- Joins the plus of one AA cell to the minus of the next in a toy's cell bay.
- Datum: the bay's outer lower face, heights in mm.
- Cells: axes 14.6 apart, at height 8.9.
- Slot in the bay's end wall: 0.7 thick, 27.7 wide, from 1.5 to 16.3, open below until the door is shut. Above it, the roof is 1.4 thick, with an opening of 3.6 x 0.7 over one cell's axis.
- Plus side: the cell's cap, 1 high or more, comes through a channel 6.2 wide in a lining, whose face is 1.95 inside the slot's outer wall. A reversed cell's flat end rests on that lining and must not make contact.
- Minus side: a conical spring is soldered on, 9.6 across outside and 8.4 inside; it pushes with up to 6.4 N.
- Up to 1.2 A; damp hands, years of storage.
- It must stay in when the cells are changed.
- 300,000 a year.

At 300,000 a year this is a job for a progressive die: 0.5 mm DC01 steel strip, nickel-plated against rust and for soldering. The spring is a separate piece, so the strip itself needn't be springy.

The plate is 27.6 x 14.3 mm and slides up into the slot. Its corners are rounded by 0.5 mm so that they don't catch. A tag 3 mm wide goes through the roof and is bent over by 35°, which holds the contact without a screw or glue. The tag also has a 1.3 mm hole.

Each cell has a pressed pip, 3 mm across its top and 0.9 mm high. On the plus side it meets the cap inside the channel. A reversed cell stops on the lining, 1.95 mm from the slot's outer wall. Plate and pip take up 1.4 mm, and the plate can stand 0.2 mm off that wall in its 0.7 mm slot, so at least 0.35 mm of air remains. On the minus side the spring stands round the same pip.

Because both pips are alike, one contact fits at either end of the bay.

CAD program (build123d, mm):

```python
"""Bridge contact."""

import math
from functools import cache
from build123d import *

DRAFT = 1.0
CELL_PITCH = 14.6
CELL_LIFT = 8.9
BAY_H = 16.3
BAY_WALL = 1.4
CONTACT_T = 0.5
CONTACT_W = 13
CONTACT_H = 14.3
CONTACT_R = 0.5
CONTACT_FOOT = 1.8
PIP_D = 3
PIP_H = 0.9
TAG_W, TAG_L, TAG_HOLE, TAG_R, TAG_ANGLE = 3, 4.8, (1.3, 1.5), 1.0, 35  # hole: diameter, distance from the end


def slope(degrees):
    return math.tan(math.radians(degrees))


def post(x, y, d, z0, z1, draft=DRAFT):
    """A round boss, peg or hole, d across at z0, that narrows toward z1."""
    base, high = Plane((x, y, z0), x_dir=(1, 0, 0), z_dir=(0, 0, z1 - z0)), abs(z1 - z0)
    return Solid.make_cone(d / 2, d / 2 - high * slope(draft), high, base) if draft else Solid.make_cylinder(d / 2, high, base)


def contact_tag(span):
    """Where a contact has its tag, along its width."""
    return (1 - span) * CELL_PITCH / 2


def contact_pips(span):
    """Where the cells' axes meet a contact."""
    return [((k - (span - 1) / 2) * CELL_PITCH, CELL_LIFT - CONTACT_FOOT) for k in range(span)]


def contact_blank(span):
    """A plate in the x-y plane, y up from its foot, with a straight tag and a pip for each cell that rises toward +z. At a minus end the spring stands round the pip."""
    with BuildPart() as strip:
        with BuildSketch() as blank:
            Rectangle(CONTACT_W + (span - 1) * CELL_PITCH, CONTACT_H, align=(Align.CENTER, Align.MIN))
            with Locations((contact_tag(span), CONTACT_H)):
                Rectangle(TAG_W, TAG_L, align=(Align.CENTER, Align.MIN))
            with Locations((contact_tag(span), CONTACT_H + TAG_L - TAG_HOLE[1])):
                Circle(TAG_HOLE[0] / 2, mode=Mode.SUBTRACT)
            fillet(blank.face().outer_wire().vertices(), CONTACT_R)
        extrude(amount=CONTACT_T)
        for z, mode in ((CONTACT_T, Mode.ADD), (0, Mode.SUBTRACT)):
            add([post(*at, PIP_D + 2 * PIP_H, z, z + PIP_H, 45) for at in contact_pips(span)], mode=mode)
    return strip.part


TAG_HINGE = Axis((0, BAY_H + BAY_WALL - CONTACT_FOOT, -TAG_R), (-1, 0, 0))
TAG_ARC = math.radians(TAG_ANGLE) * (TAG_R + CONTACT_T / 2)


def contact(span):
    """As fitted: the tag is bent outward over the bay's roof, and holds the strip in."""
    blank, roof = contact_blank(span), TAG_HINGE.position.Y
    end = blank.split(Plane.ZX.offset(roof + TAG_ARC), Keep.TOP)
    with BuildPart() as strip:
        add(blank)
        split(bisect_by=Plane.ZX.offset(roof), keep=Keep.BOTTOM)
        revolve(strip.faces().sort_by(Axis.Y)[-1], TAG_HINGE, TAG_ANGLE)
        add(end.moved(Pos(0, -TAG_ARC)).rotate(TAG_HINGE, TAG_ANGLE))
    return strip.part


@cache
def make_bridge_contact():
    return contact(2)


result = make_bridge_contact()
```
